- One of two arms that hinge a robot's front body to its rear body. A servo drives the right one; the left one carries the travel stop. One part should serve both sides.
- Datum: hinge axis, at the body walls' outer face.
- Rear wall starts 38 behind the axis. It has M4 threads at 48, 62 and 76, level with the axis.
- Front wall holds a bush of 20.01 bore, from 5.5 inside the wall to 1.5 outside. Its flange is 30 across and takes side load.
- Servo horn's face: 8.5 inside the wall, six M3 threads on a 14 circle, central screw head 5.7 across.
- Stop: a 6 mm dowel, 22 behind the axis.
- Room: 18 outward, 20 below the axis.
- Moves ±30°. Torque 5 N m, 14.7 at stall. Grit and damp.
- 200 per year.

Pin and arm are one piece of 6061-T6, so no joint between them can work loose under reversing torque. Pin, wall face and all holes are milled in one set-up, which keeps the pin square to the wall.

The pin is 19.92 mm, or 19.945 after anodising, and runs in the bush with 0.065 mm of play. It ends 8.5 mm inside the wall, against the servo's horn. Six 3.2 mm holes let the horn's screws in from outside, and a 7 mm bore clears its central screw.

The arm is 6 mm thick. Over the front wall it is relieved by 1.8 mm, which leaves 0.3 mm of side play on the bush's flange. At the end of that relief the section is 4.2 x 26 mm, and stall torque gives 14,700 / 477 = 31 MPa.

Every arm has both the horn's holes and the dowel's, so the two sides are alike.

CAD program (build123d, mm):

```python
"""Hinge arm."""

from math import cos, radians, sin
from build123d import *

X, Y, Z = Vector(1, 0, 0), Vector(0, 1, 0), Vector(0, 0, 1)
M4_CLEAR = 4.5
SERVO = dict(l=40, w=20, h=40.4, end=10, lug=28, t=2.5, holes=(49.5, 10), hole=4.2, horn=46.5, spline=5.9, disc=3, screws=4)  # standard size
BIG_SERVO = dict(l=65, w=30, h=48, end=16.5, lug=34, t=3, holes=(76, 17), hole=7, horn=55, spline=7.6, disc=5, screws=6)
HORN_PCD = 14
FOLD_MOUNT = dict(screw=4, sleeve=5, flange=9.5, lip=1.8, squeeze=0.3, collar=1, standoff=25)
FOLD_SERVO_Z = -(FOLD_MOUNT["standoff"] + FOLD_MOUNT["lip"] - FOLD_MOUNT["squeeze"] + BIG_SERVO["t"] + BIG_SERVO["lug"])
ARM_R, ARM_T, ARM_RELIEF, ARM_STEP_X, ARM_SCREWS = 15, 6, 1.8, 37, (48, 62, 76)  # the arms bear sideways on the bushes' flanges, with 0.3 of play
PIN_D, PIN_BORE, COUPLING_HOLE = 19.92, 7, 3.2  # 19.945 when anodised
PIN_L = -FOLD_SERVO_Z - BIG_SERVO["horn"]  # six screws of class 12.9 clamp the horn to the right pin's end with 21 kN, which holds 22 N m by friction
STOP_PIN, DOWEL_PRESS = (6, 10, -4), 0.01  # diameter, length, inner end
FOLD_STOP_R = 22


def outline(*corners):
    """A closed sketch through corners (u, v) or (u, v, radius)."""
    with BuildSketch() as sketch:
        points = [c[:2] for c in corners]
        area = sum(a[0] * b[1] - b[0] * a[1] for a, b in zip(points, points[1:] + points[:1]))
        Polygon(*(points if area > 0 else points[::-1]), align=None)
        for corner in corners:
            if len(corner) > 2:
                fillet(sketch.vertices().sort_by_distance(corner[:2])[0], corner[2])
    return sketch.sketch


def rect(u, v, r=0):
    """A rectangle from u[0] to u[1] and v[0] to v[1], with corner radius r."""
    return outline(*[(a, b, r) if r else (a, b) for a, b in ((u[0], v[0]), (u[1], v[0]), (u[1], v[1]), (u[0], v[1]))])


def pad(axis, span, sketch, mode=Mode.ADD):
    """Extrudes a sketch along an axis from span[0] to span[1]. It is drawn in (y, z), (x, z) or (x, y)."""
    plane = {"x": Plane.YZ.offset(span[0]), "y": Plane.XZ.offset(-span[0]), "z": Plane.XY.offset(span[0])}[axis]
    extrude(plane * sketch, amount=span[1] - span[0], dir={"x": X, "y": Y, "z": Z}[axis], mode=mode)


def cut(axis, span, sketch):
    pad(axis, span, sketch, Mode.SUBTRACT)


def turned(*profile, mode=Mode.ADD, at=Location()):
    """Revolves a profile of (radius, z) about the z axis."""
    revolve(at * (Plane.XZ * outline(*profile)), axis=Axis.Z.located(at), mode=mode)


def wrapped(span, r0, r1):
    """The outline round two circles on the x axis."""
    s = (r0 - r1) / span
    c = (1 - s * s) ** 0.5
    with BuildSketch() as sketch:
        with BuildLine():
            ThreePointArc((r0 * s, r0 * c), (-r0, 0), (r0 * s, -r0 * c))
            Line((r0 * s, -r0 * c), (span + r1 * s, -r1 * c))
            ThreePointArc((span + r1 * s, -r1 * c), (span + r1, 0), (span + r1 * s, r1 * c))
            Line((span + r1 * s, r1 * c), (r0 * s, r0 * c))
        make_face()
    return sketch.sketch


def horn_holes(u=0, v=0, servo=SERVO):
    turns = [radians((k + 0.5) * 360 / servo["screws"]) for k in range(servo["screws"])]
    return [(u + HORN_PCD / 2 * cos(a), v + HORN_PCD / 2 * sin(a)) for a in turns]


def arm_outline():
    return wrapped(ARM_SCREWS[-1], ARM_R, ARM_R - 4)


with BuildPart() as arm:
    pad("z", (0, ARM_T), arm_outline())
    cut("z", (0, ARM_RELIEF), rect((-ARM_R, ARM_STEP_X), (-ARM_R, ARM_R)))
    turned((0, ARM_RELIEF), (PIN_D / 2, ARM_RELIEF), (PIN_D / 2, 0.5 - PIN_L), (PIN_D / 2 - 0.5, -PIN_L), (0, -PIN_L))
    Hole(PIN_BORE / 2)
    with Locations(*horn_holes(servo=BIG_SERVO)):  # the right arm is screwed to the horn, the left one takes the stop pin
        Hole(COUPLING_HOLE / 2)
    with Locations((FOLD_STOP_R, 0)):
        Hole((STOP_PIN[0] - DOWEL_PRESS) / 2)
    with Locations(*[(x, 0) for x in ARM_SCREWS]):
        Hole(M4_CLEAR / 2)

result = arm.part
```
